Please design the middle reduction gear of a small drive. It shares the 3 mm steel wheel axle but must turn freely on it, about seven times as fast.

Measure along the axle from the car's middle plane, in mm. A fixed boss ends at 3.8, and the output gear's face begins at 13.3; that gear turns with the axle, and a moulding stub on its face, round the bore, can stand up to 0.5 proud. Our gear has to stay between them.

A parallel pin lies 12 mm away. On it, a 13-tooth pinion spanning 6.5 to 10 drives this gear, and this gear drives a 35-tooth wheel spanning 10.2 to 12.7. The driving pinion is in one piece with another 35-tooth wheel, which spans 4 to 6.5 and whose tips come within 2.85 of the axle's centre line. Teeth are module 0.5, 20°, with an addendum of 1.1 modules. The 13-tooth pinion is shifted by +0.3 module, and the 35-tooth wheels by −0.3, with their teeth thinned by 0.1 mm for backlash. At stall the driven wheel takes 5 N. The drive is greased and runs indoors. We use 20,000 a year.

The partners and the 12 mm centres fix 35 teeth on the driven side and 13 on the driving side. The toothed part, 6 mm long, has to start at about 7.1 to meet both of them, which leaves an empty stretch down to the boss. A sleeve 3.1 mm long and about 5 mm across fills it, so the gear can't slide out of mesh. The total length of 9.1 mm leaves 0.4 mm of end play.

Acetal suits a fast, lightly loaded gear on steel. The bore is 3.1 mm under the teeth and widens through the sleeve, which clears the axle.

Both ends rub, so neither may carry a proud stub. The sleeve's end has a notch 0.6 mm deep for this gear's own gate. The pinion's end has a round recess of the same depth, in which the output gear's stub turns.

The pinion is shifted by +0.3 module against undercut, and the wheel by −0.3.

The model, in build123d:

```python
"""Axle gear. The stepped gear that turns freely on the axle; its sleeve, which clears the axle, reaches down to the fixed boss.

z = 0 is the wheel's face on the sleeve's side, 7.1 from the car's middle plane; Z points away from that plane.
"""

from math import acos, cos, degrees, pi, radians, sin, tan
from build123d import *

UP = (Align.CENTER, Align.CENTER, Align.MIN)
DOWN = (Align.CENTER, Align.CENTER, Align.MAX)
AXLE_BORE = 3.1
MODULE, PRESSURE_ANGLE, DEDENDUM, ROOT_FILLET, BACKLASH, SHIFT = 0.5, 20, 1.35, 0.15, 0.1, 0.3
MOTOR_TEETH, IDLER_TEETH, WHEEL_TEETH, PINION_TEETH = 9, 33, 35, 13
TOOTH_FORMS = {  # profile shift and addendum in modules, and the backlash that comes off the tooth
    MOTOR_TEETH: (SHIFT, 1, 0), IDLER_TEETH: (0, 1.1, BACKLASH), WHEEL_TEETH: (-SHIFT, 1.1, BACKLASH), PINION_TEETH: (SHIFT, 1.1, 0)}
GEAR_FACE = 2.5
GEAR_L = 6
GEAR_PLAY = 0.2
GEAR_STEP = (GEAR_L + GEAR_PLAY) / 2
GATE_SINK, PIN_POCKET_D, RING_POCKET_D = 0.6, 2.6, 4.4  # pockets take the stubs of gates on faces that run
SLEEVE_GATE_X = AXLE_BORE / 2 + 0.55


def polar(r, angle):
    return r * cos(radians(angle)), r * sin(radians(angle))


def gear_outline(teeth, z=0.0):
    """Involute teeth with rounded roots, the first one on +X."""
    shift, addendum, thinning = TOOTH_FORMS[teeth]
    pitch_r = MODULE * teeth / 2
    base_r = pitch_r * cos(radians(PRESSURE_ANGLE))
    tip_r, root_r = pitch_r + (shift + addendum) * MODULE, pitch_r + (shift - DEDENDUM) * MODULE
    thickness = MODULE * (pi / 2 + 2 * shift * tan(radians(PRESSURE_ANGLE))) - thinning

    def involute(r):
        roll = acos(min(base_r / r, 1))
        return tan(roll) - roll

    def half_tooth(r):
        return degrees(thickness / 2 / pitch_r + involute(pitch_r) - involute(r))

    flank = [(r, half_tooth(r)) for r in (base_r, (base_r + tip_r) / 2, tip_r)]
    foot = flank[0][1] + degrees(ROOT_FILLET / (root_r + ROOT_FILLET))
    with BuildLine() as tooth:
        for s in (-1, 1):
            ThreePointArc(*[polar(r, s * half) for r, half in flank])
            Line(polar(root_r + ROOT_FILLET, s * flank[0][1]), polar(base_r, s * flank[0][1]))
            RadiusArc(polar(root_r, s * foot), polar(root_r + ROOT_FILLET, s * flank[0][1]), -s * ROOT_FILLET)
        CenterArc((0, 0), tip_r, -flank[2][1], 2 * flank[2][1])
        CenterArc((0, 0), root_r, foot, 360 / teeth - 2 * foot)
    with BuildSketch(Plane.XY.offset(z)) as outline:
        make_face([edge.rotate(Axis.Z, 360 * k / teeth) for k in range(teeth) for edge in tooth.edges()])
    return outline.sketch


def gate_pocket(d):
    """Room for a gate's stub, from z = 0 up."""
    with BuildPart() as pocket:
        Cone(d / 2 + 0.1, d / 2, GATE_SINK, align=UP)
    return pocket.part


with BuildPart() as gear:
    extrude(gear_outline(WHEEL_TEETH), GEAR_FACE)
    extrude(gear_outline(PINION_TEETH, GEAR_FACE), GEAR_L - GEAR_FACE)
    Cone(2.5, 2.55, GEAR_STEP, align=DOWN)
    Cone(AXLE_BORE / 2 + 0.15, AXLE_BORE / 2, GEAR_STEP, align=DOWN, mode=Mode.SUBTRACT)
    with Locations((SLEEVE_GATE_X, 0, -GEAR_STEP)):
        add(gate_pocket(PIN_POCKET_D), mode=Mode.SUBTRACT)
    with Locations(Location((0, 0, GEAR_L), (180, 0, 0))):  # the output gear's ring gate turns in this one
        add(gate_pocket(RING_POCKET_D), mode=Mode.SUBTRACT)
    with Locations((0, 0, GEAR_L - GATE_SINK)):
        CounterSinkHole(AXLE_BORE / 2, AXLE_BORE / 2 + 0.3, GEAR_L - GATE_SINK, 90)

result = gear.part
```
